Pallets are pushed by hand truck into place beside a palletizing robot. This part leads each one in and keeps its long side in line. Dimensions run from the entry end of the robot's steel base plate and from its centre line.

- Base plate: 1520 mm long, 800 wide, its top 30 mm above the floor. The part is fixed on it.
- Pallet: EUR, 1200 × 800 × 144 mm. Its side blocks fill the height from 22 to 100 mm.
- The pallet's side must run 411 mm from the centre line, so that it never touches the plate.
- Levelling nuts on the plate reach out to 351 mm.
- A sensor with an M12 × 1 thread, 22 mm long behind its seat, must see the pallet's side 1320 mm from the entry end.
- The truck is seldom straight, and knocks are normal.
- One each side, so 120 a year; one shape should serve both.

A guide that gets knocked should be a closed section welded down, so I saw it from 40 × 60 × 3 steel box. Standing 60 mm high on the plate, it covers 30 to 90 mm above the floor, which is the pallet's blocks. At 40 mm wide it lies between 371 and 411 mm, clear of the levelling nuts, with 29 mm still on the plate.

The entry end is cut on a long mitre: over the 40 mm width it runs back by 69 mm. A pallet that arrives crooked should slide along this slope instead of catching a corner. The back face is sawn about 1580 mm long, which leaves 10 mm of plate at the far end.

The whole slope lies ahead of the plate. The plate reaches out to 400 mm, so with a slope that begins on it, a pallet that is more than 11 mm out of line, and carried less than 30 mm off the floor, strikes the plate's end first. The guide therefore stands out 68 mm past the plate, and its slope ends 6 mm before the plate begins.

Left open, the mitre would end in a 30° steel edge at ankle height. A 3 mm steel plate, 80 × 60 mm, is welded over it and ground flush with the box. Its edges are chamfered first, so that enough weld is left after grinding. The point is rounded to a radius of 3 mm, and the cover's other edges are broken by hand.

The sensor sits behind the box, out of the pallet's way. It screws into an M12 × 1 thread in the rear wall and looks out through a 20 mm hole in the pallet's face. Both lie at mid-height, so the same piece turned over serves the other side. It is powder coated with the base.

CAD program (OpenSCAD, mm):

```openscad
// Pallet guide. The pallet runs along its +x side.
// z runs along the box's middle, away from the entry; z = 0 lies 35 mm out past the entry end of the base plate.
// BASE_X and PALLET_SENSOR_X are counted from the robot's axis, 880 mm from that end.

$fn = 96;
eps = 0.01;

END_DEBURR = 0.2;  // the box's open end is deburred by hand
BASE_X = [-880, 640];
GUIDE = [40, 60, 3];
GUIDE_MITRE = 60;
COVER_T = 3;  // the plate welded over the mitre
POINT_R = 3;  // the radius of its point; its other edges are broken by hand
PALLET_SENSOR_X = 440;
SENSOR_D = 12;
WINDOW_D = 20;

GUIDE_X = BASE_X[0] - 35;  // the whole slope lies ahead of the base plate
length = BASE_X[1] - 10 - GUIDE_X;
sensor_z = PALLET_SENSOR_X - GUIDE_X;

w = GUIDE[0];
h = GUIDE[1];
wall = GUIDE[2];
start = -w;  // leaves stock for the mitre
outer_r = 1.5 * wall;
inner_r = wall / 2;
deburr_steps = 8;

// The inner and outer corners of the section share their centres.
module at_corners() {
    for (x = [-1, 1], y = [-1, 1])
        translate([x * (w / 2 - outer_r), y * (h / 2 - outer_r), 0])
            children();
}

// The full box, with the outer edge of its open end rounded.
module stock() {
    hull()
        at_corners()
            rotate_extrude()
                polygon(concat(
                    [[0, start], [outer_r, start]],
                    [for (i = [0 : deburr_steps])
                        let (a = 90 * i / deburr_steps)
                        [outer_r - END_DEBURR * (1 - cos(a)), length - END_DEBURR * (1 - sin(a))]],
                    [[0, length]]
                ));
}

// The cover's slope and rounded point; 0.1 over the back face, so that the surfaces cross cleanly.
module plan() {
    offset(r = POINT_R) offset(delta = -POINT_R)
        difference() {
            translate([-w / 2 - 0.1, -2 * w])
                square([2 * w, length + 3 * w]);
            rotate(GUIDE_MITRE)
                translate([-4 * w, -COVER_T - 4 * w])
                    square([8 * w, 4 * w]);
        }
}

// It ends at the mitre, under the cover.
module hollow() {
    difference() {
        hull()
            at_corners()
                translate([0, 0, start])
                    cylinder(r = inner_r, h = length - start + eps);
        rotate([0, -GUIDE_MITRE, 0])
            translate([-4 * w, -h, -4 * w])
                cube([8 * w, 2 * h, 4 * w]);
    }
}

// Radius and height on the rounded inner edge of the open end.
function lip(i) =
    let (a = 90 * i / deburr_steps)
    [inner_r + END_DEBURR * (1 - cos(a)), length - END_DEBURR * (1 - sin(a))];

// Rounds the inner edge with tapers, each run on past both its ends to overlap the next.
module inner_deburr() {
    for (i = [0 : deburr_steps - 1]) {
        low = 2 * lip(i) - lip(i + 1);
        high = 2 * lip(i + 1) - lip(i);
        hull()
            at_corners()
                translate([0, 0, low[1]])
                    cylinder(r1 = low[0], r2 = high[0], h = high[1] - low[1]);
    }
}

// A hole along x through one wall, whose lower side lies at x.
module wall_hole(x, d) {
    translate([x - eps, 0, sensor_z])
        rotate([0, 90, 0])
            cylinder(d = d, h = wall + 2 * eps);
}

difference() {
    intersection() {
        stock();
        rotate([90, 0, 0])
            linear_extrude(2 * h, center = true)
                plan();
    }
    hollow();
    inner_deburr();
    // the sensor and its window
    wall_hole(-w / 2, SENSOR_D);
    wall_hole(w / 2 - wall, WINDOW_D);
}
```
